Along a robot's upper arm runs a corrugated conduit, 34.5 mm across, tied to the inner side of a guide plate. Four of these parts hold the plate off the arm.

- Arm: four milled seats, at least 12.4 mm across, each with an M5 thread, at ±24 mm from the conduit's centre line.
- Plate: 3 mm thick, with 5.5 mm holes over the threads; an M5 screw goes through plate and part into the arm.
- The conduit lies against the plate, midway between the parts. Its cable ties are 1.5 mm thick and must not rub on the arm. A tie round the arm, also 1.5 mm thick, passes under the lower one.
- The conduit must not touch the parts.
- Load: the screw's clamping force, about 5 kN.
- Spatter and dust; visible from outside.
- 1,200 a year.

Length comes first. Conduit and tie take 34.5 + 1.5 = 36 mm, and 2 mm of air makes it 38 mm. Over the tie round the arm, 0.5 mm of that air is left.

The conduit's edge runs 17.25 mm from its centre line and the screw 24 mm, so the radius must stay under 6.75 mm. An 11 mm outside diameter leaves 1.25 mm on each side, and 0.7 mm of seat all round.

The bore is 5.5 mm, the usual clearance for M5. With 0.3 mm chamfers the end faces keep about 56 mm², so 5 kN presses them with 90 MPa. 6061-T6 bears that easily, and steel would only add weight to a moving arm.

It is a plain sleeve, turned from bar in a collet and powder coated black. The end faces are masked and stay bare: powder there would creep under the clamping force and let the screw slacken.

The model, in CadQuery:

```python
"""Spacer."""

import cadquery as cq

CLEAR = {3: 3.4, 4: 4.5, 5: 5.5, 6: 6.6, 8: 9, 10: 11, 12: 13.5, 16: 18}  # ISO 273, medium, which has 17.5 for M16
SPACER_D, SPACER_L = 11, 38

spacer = (
    cq.Workplane("XY")
    .circle(SPACER_D / 2)
    .circle(CLEAR[5] / 2)
    .extrude(SPACER_L)
    .edges("%CIRCLE")
    .chamfer(0.3)
)

result = spacer
```
